A 100 W servo motor drives the robot's wrist bend by a short belt. Please design the plate that fixes it to the outside of the forearm's fork.

Datum is the centre of four M4 threads in the fork, on a 56 mm square. Between them the fork has a window through which the 0.7 kg motor hangs inward; it reaches 23 mm back, 32 mm forward and 22 mm to each side. The motor's centre belongs 8 mm forward, toward the driven pulley. It has a 40 mm square face, a 30 mm pilot and four M4 on a 46 mm circle. The motor's pulley has a flange on each side, and the driven pulley is open at its outer end. The belt is hooked round the first and slid onto the second, so the motor needs only 1.5 mm of adjustment each way along the belt.

The belt pulls 48 N at peak, plus its pre-tension. A cover encloses everything and leaves 80 mm along the belt and 74 mm across. 400 a year.

The plate is a rectangle of 72 × 70 mm, laser-cut from 6.35 mm S235 and zinc plated. At 100 W I do not rely on the plate to carry heat away, so cheap steel will do, and it gives the motor's M4 screws over one and a half diameters of thread.

The motor's pilot is bored to 30 mm and its four holes are tapped in the same set-up, 8 mm forward of the plate's centre.

Four slots, 4.8 mm wide with 3 mm of travel, let the plate slide 1.5 mm each way. More is not needed, because the belt, once round the motor's pulley, slides on over the open end of the driven one. Having the slots in the plate and the threads in the fork means that the screws are reached from outside, with the belt in view while it is tensioned.

The part in OpenSCAD (millimetres):

```openscad
// Size 17 motor plate.

$fn = 96;

LEAD_IN = 0.5;
MOTOR_PLATE = 6.35;
TIGHTEN = 1.5;  // how far a motor slides each way from its nominal place
SLOT_PLAY = 0.8;  // its slots are ISO 273, coarse

motor_pilot = 30;
motor_circle = 46;
motor_thread = 4;
motor_x = 8;

length = 72;
width = 70;
corner_r = 6;
J5_PLATE_SCREWS = [for (x = [-28, 28], y = [-28, 28]) [x, y]];
m = 4;

eps = 0.01;


module centred(length, width, r) {
    offset(r = r)
        square([length - 2 * r, width - 2 * r], center = true);
}

module slot(centres, d) {
    hull()
        for (x = [-centres / 2, centres / 2])
            translate([x, 0]) circle(d = d);
}

// A through bore with a lead-in at the top.
module bored(d, depth) {
    translate([0, 0, -eps])
        cylinder(d = d, h = depth + 2 * eps);
    translate([0, 0, depth - LEAD_IN])
        cylinder(r1 = d / 2, r2 = d / 2 + LEAD_IN + eps, h = LEAD_IN + eps);
}

module motor_plate_holes() {
    translate([motor_x, 0, 0]) {
        // motor pilot
        bored(motor_pilot, MOTOR_PLATE);

        // motor screws
        for (a = [45 : 90 : 315])
            rotate([0, 0, a])
                translate([motor_circle / 2, 0, -eps])
                    cylinder(d = motor_thread, h = MOTOR_PLATE + 2 * eps);
    }
}


difference() {
    linear_extrude(height = MOTOR_PLATE)
        difference() {
            centred(length, width, corner_r);
            for (at = J5_PLATE_SCREWS)
                translate(at) slot(2 * TIGHTEN, m + SLOT_PLAY);
        }
    motor_plate_holes();
}
```
